A small brushless motor drives the gear train of a steering servo through this first gear. Heights are in mm from the shoulder on the motor shaft.

- Shaft: 2.0 diameter, with a flat 0.8 from the axis, 1.8 long above the shoulder.
- Mating wheel: 51 teeth, module 0.3, 20 degrees, profile shift -0.9, axis 9.15 away, face from 0.4 to 1.4.
- Reduction: between 4.6 and 4.7 to 1.
- Room: the gear enters from below through a 4.6 bore, whose roof is at 2.2.
- Load: 28.3 mN m at the current limit, either way, and 38,500 rpm.
- Greased, inside a sealed case. 3,000 a year.

With 51 teeth on the wheel, only 11 teeth give a ratio inside the band: 4.64. A profile shift of +0.35 removes nearly all undercut at so low a count. The tips come to 4.11 mm, which passes the 4.6 mm bore with about 0.25 mm all round.

The gear is turned from 16MnCr5, broached, hobbed and case-hardened, then ground at its ends. It is 1.8 mm long, as the shaft's flat is, and overlaps the wheel by 0.4 mm at each side.

The bore copies the flatted shaft with a 0.025 mm gap for retaining compound. The flat carries the torque if the bond fails. The bond alone would see only about 28 N over 11 mm², or 2.5 MPa. Between bore and tooth root 0.35 mm of steel remains, too little for a set screw or a keyway.

CAD program (CadQuery, mm):

```python
"""Motor pinion."""

import math
import cadquery as cq

STAGE_1 = (0.3, 11, 51, 0.35, -0.9)
MOTOR_PINION = (STAGE_1[0], STAGE_1[1], STAGE_1[3])
PRESSURE_ANGLE, BACKLASH = 20, 0.02  # taken off every tooth: with the axes 9.15 apart, the mesh with the 51-tooth wheel has 0.06
TOOTH_EDGE = 0.1
MOTOR_PINION_L = 1.8
SHAFT_FLAT = 0.8
BOND_GAP = 0.025
MOTOR_SHAFT_D = 2


def pitch_r(gear):
    return gear[0] * gear[1] / 2


def tip_r(gear):
    return pitch_r(gear) + gear[0] * (1 + gear[2])


def root_r(gear):
    return tip_r(gear) - 2.25 * gear[0]


def half_tooth(gear, r):
    """Half the angle that an involute tooth spans at radius r."""
    module, teeth, shift = gear
    a = math.radians(PRESSURE_ANGLE)
    b = math.acos(min(pitch_r(gear) * math.cos(a) / r, 1))
    thickness = module * (math.pi / 2 + 2 * shift * math.tan(a)) - BACKLASH
    return thickness / (module * teeth) + math.tan(a) - a - math.tan(b) + b


def polar(r, a):
    return r * math.cos(a), r * math.sin(a)


def toothed(gear):
    """A spur gear's outline, with a tooth on +x."""
    root, tip, step = root_r(gear), tip_r(gear), math.tau / gear[1]
    foot = max(root, pitch_r(gear) * math.cos(math.radians(PRESSURE_ANGLE)))
    middle = (foot + tip) / 2
    at_foot, at_middle, at_tip = [half_tooth(gear, r) for r in (foot, middle, tip)]
    outline = cq.Workplane("XY").moveTo(*polar(root, -at_foot))
    for k in range(gear[1]):
        a = k * step
        if foot > root:
            outline = outline.lineTo(*polar(foot, a - at_foot))
        outline = (
            outline.threePointArc(polar(middle, a - at_middle), polar(tip, a - at_tip))
            .threePointArc(polar(tip, a), polar(tip, a + at_tip))
            .threePointArc(polar(middle, a + at_middle), polar(foot, a + at_foot))
        )
        if foot > root:
            outline = outline.lineTo(*polar(root, a + at_foot))
        outline = outline.threePointArc(polar(root, a + step / 2), polar(root, a + step - at_foot))
    return outline.close()


def pinion_profile(gear, length):
    """Half section of a pinion's blank."""
    e, tip = TOOTH_EDGE, tip_r(gear)
    over = tip + 0.01
    return [(0, 0), (tip - e, 0), (over, e), (over, length - e), (tip - e, length), (0, length)]


def pinion(gear, length):
    blank = cq.Workplane("XZ").polyline(pinion_profile(gear, length)).close().revolve(360, (0, 0, 0), (0, 1, 0))
    return toothed(gear).extrude(length).intersect(blank)


def flatted_shaft(gap=0):
    """The section of the motor shaft's end."""
    r, flat = MOTOR_SHAFT_D / 2 + gap, SHAFT_FLAT + gap
    half = math.sqrt(r**2 - flat**2)
    return cq.Workplane("XY").moveTo(flat, -half).threePointArc((-r, 0), (flat, half)).close()


result = pinion(MOTOR_PINION, MOTOR_PINION_L).cut(flatted_shaft(BOND_GAP).extrude(MOTOR_PINION_L))
```
